An adapter is needed between a planetary gearmotor and the housing of a robot's wheel shaft. Measure from the gearhead's mounting face, towards the wheel, in mm.

1. Gearhead: body 30 across; pilot 16 across and 2 high; four M3 threads, 6 deep, on 24.
2. Housing: register bore 32, 2.5 deep; four M3 threads, 7 deep, on 39, turned 45 degrees from the gearhead's.
3. A coupling turns on the gearhead's shaft from 6 onward, and nothing may touch it.
4. Gearmotor and adapter pass together through a 46 mm bore in the robot's wall.
5. Torque reaches 4.6 Nm when the robot brakes hard. The coupling takes up small offsets and passes no side load.

A robot has two; 600 are made a year.

Only 6 mm lies between gearhead and coupling, and that governs the part. I make the disc 4 mm thick with a 1.5 mm register on top, 5.5 mm in all, which leaves the coupling 0.5 mm.

The gearhead's screw heads must vanish in that height. Counterbores leave 2.5 mm under each head, and a 3 mm head then ends flush. An M3 x 8 screw enters the gearhead by 5.5 mm, just short of its 6 mm of thread. At 4.6 Nm each of these screws answers for 4600/12/4 = 96 N, little for an M3.

The outside is 45 mm, to pass the wall's bore. The outer screws go in from the motor's side, where their heads clear the 30 mm gearhead by 1.7 mm.

It is turned from 6061 bar, with pilot bore and register in one chucking so that motor and wheel shaft line up. The two rings of holes are drilled afterwards.

The model, in build123d:

```python
"""Motor flange."""

from math import cos, radians, sin
from build123d import *

CLEAR = {3: 3.4, 4: 4.5, 5: 5.5}
GEAR_PILOT = 16
GEAR_PCD = 24
FLANGE_T, REGISTER_D, REGISTER_L, FLANGE_PCD, FLANGE_GRIP = 4, 32, 1.5, 39, 2.5
SPIGOT_D = 46
SPIGOT_PLAY = 0.04


def polar(pcd, count, start=0):
    return [(pcd / 2 * cos(radians(start + k * 360 / count)), pcd / 2 * sin(radians(start + k * 360 / count))) for k in range(count)]


FLANGE_HOLES = polar(FLANGE_PCD, 4, 45)
GEAR_HOLES = polar(GEAR_PCD, 4)


def section(points):
    """A half section of (radius, height) corners, to be revolved about z."""
    with BuildSketch(Plane.XZ) as sketch:
        with BuildLine():
            Polyline(*points, close=True)
        make_face()
    return sketch.sketch


def flange_profile():
    rim, register, pilot, top = SPIGOT_D / 2 - 0.5, (REGISTER_D - SPIGOT_PLAY) / 2, (GEAR_PILOT + 0.03) / 2, FLANGE_T + REGISTER_L
    outside = [(register - 0.3, top), (register, top - 0.3), (register, FLANGE_T), (rim - 0.3, FLANGE_T), (rim, FLANGE_T - 0.3), (rim, 0)]
    return outside, [(pilot + 0.3, top), (pilot, top - 0.3), (pilot, 0)]


outside, inside = flange_profile()
with BuildPart() as flange:
    revolve(section(outside + inside[::-1]), Axis.Z)
    with Locations(*[(x, y, FLANGE_T + REGISTER_L) for x, y in GEAR_HOLES]):
        CounterBoreHole(CLEAR[3] / 2, 3, FLANGE_T + REGISTER_L - FLANGE_GRIP)
    with Locations(*FLANGE_HOLES):
        Hole(CLEAR[3] / 2)

result = flange.part
```
